A side arm of a spraying drone leaves the flat outer face of a frame rail at 70° to it in plan, and this part carries it there, at any of the four corners. Measured from the point where the arm's axis meets the face, the rail has M5 clearance holes 39.5 mm behind and 41.5 mm ahead (the way the arm leans), 26.5 mm above and below; the face is free from 68 mm behind to 64 mm ahead, and 32 mm up and down. The arm's hinge has a 45 mm bore, 32 mm deep, that starts 22 mm out along the axis, with two opposite M4 screws 18 mm further out, turned 18° from the vertical to one side or the other by corner. Leads pass through the middle in a rubber plug 34.6 mm across. Peak thrust is 294 N upward, 829 mm out along the axis; rain and spray reach the part, and 1,200 are needed a year.

The slanted boss and its flange have the same outline at every height, so I extrude that section in 6061-T6, with the boss run on from 22 to 55 mm along the axis to give metal for the spigot, saw it 63 mm long, and machine only the round spigot, its bore and the holes. At 1,200 a year this avoids cutting each piece from a block.

The spigot is 44.94 mm across, which leaves 0.06 mm for retaining compound in the hinge. Its 34 mm bore squeezes the lead plug lightly. At the spigot's root thrust gives 294 N × 807 mm = 237 N·m, or about 40 MPa.

The flange is 6 mm thick and 97 mm long. If it tips about its upper edge, each lower bolt pulls 294 N × 779 mm ÷ 58 mm ÷ 2 = 2 kN, which an M5 carries.

Four tapped holes, 18° to both sides of the vertical, above and below, let one part turned over serve every corner.

The model, in CadQuery:

```python
"""Shoulder."""

import math
import cadquery as cq

CLEAR = {3: 3.4, 4: 4.5, 5: 5.5, 6: 6.6}
RAIL_Y = 170
BOLT_Z = 26.5
SHOULDER_BOLT_X = (184, 265)
SIDE_MOTOR = (507, 949)
SIDE_ANGLE = 70
SIDE_ROLL = 18
SHOULDER_BOSS, SHOULDER_T, SHOULDER_H, SHOULDER_FLANGE = 22, 6, 63, (176, 273)
STUB_L, STUB_D, STUB_BORE = 32, 44.94, 34
SIDE_REACH = (SIDE_MOTOR[1] - RAIL_Y) / math.sin(math.radians(SIDE_ANGLE))
SHOULDER_X = SIDE_MOTOR[0] - SIDE_REACH * math.cos(math.radians(SIDE_ANGLE))
HINGE_D = 53
BASE_L = 38
BASE_SCREW_X = -20


def polar(length, degrees):
    return cq.Vector(length * math.cos(math.radians(degrees)), length * math.sin(math.radians(degrees)), 0)


SHOULDER_AXIS = polar(1, SIDE_ANGLE)


def along_axis(distance):
    """A workplane square to the shoulder axis."""
    return cq.Workplane(cq.Plane(origin=SHOULDER_AXIS * distance, xDir=(0, 0, 1), normal=SHOULDER_AXIS))


def stub(start):
    """The hollow spigot that takes a hinge base."""
    return along_axis(start - 1).circle(STUB_D / 2).extrude(STUB_L + 0.5).faces(">Y").edges().chamfer(0.5)


def shoulder_section(reach=SHOULDER_BOSS):
    left, right = (x - SHOULDER_X for x in SHOULDER_FLANGE)
    top_left = SHOULDER_AXIS * reach + polar(HINGE_D / 2, SIDE_ANGLE + 90)
    top_right = SHOULDER_AXIS * reach + polar(HINGE_D / 2, SIDE_ANGLE - 90)
    foot = SHOULDER_T / math.tan(math.radians(SIDE_ANGLE))
    half = HINGE_D / 2 / math.sin(math.radians(SIDE_ANGLE))
    return [
        (left, 0),
        (right, 0),
        (right, SHOULDER_T),
        (foot + half, SHOULDER_T),
        (top_right.x, top_right.y),
        (top_left.x, top_left.y),
        (foot - half, SHOULDER_T),
        (left, SHOULDER_T),
    ]


part = (
    cq.Workplane("XY")
    .polyline(shoulder_section())
    .close()
    .extrude(SHOULDER_H / 2, both=True)
    .edges("|Z")
    .edges(cq.selectors.BoxSelector((-35, SHOULDER_T - 0.01, -1), (35, SHOULDER_T + 0.01, 1)))
    .fillet(2)
    .union(stub(SHOULDER_BOSS))
    .cut(along_axis(-30).circle(STUB_BORE / 2).extrude(120))
)

bolt_holes = (
    cq.Workplane("XZ")
    .pushPoints([(x - SHOULDER_X, z) for x in SHOULDER_BOLT_X for z in (-BOLT_Z, BOLT_Z)])
    .circle(CLEAR[5] / 2)
    .extrude(-(SHOULDER_T + 1))
)
part = part.cut(bolt_holes)

# M4 screws through both walls of the stub; threads stand at their major diameter
screw_at = SHOULDER_AXIS * (SHOULDER_BOSS + BASE_L + BASE_SCREW_X)
screw_hole = cq.Workplane("XY", origin=screw_at.toTuple()).circle(4 / 2).extrude(STUB_D, both=True)
for roll in (SIDE_ROLL, -SIDE_ROLL):
    part = part.cut(screw_hole.rotate((0, 0, 0), SHOULDER_AXIS.toTuple(), roll))

result = part
```
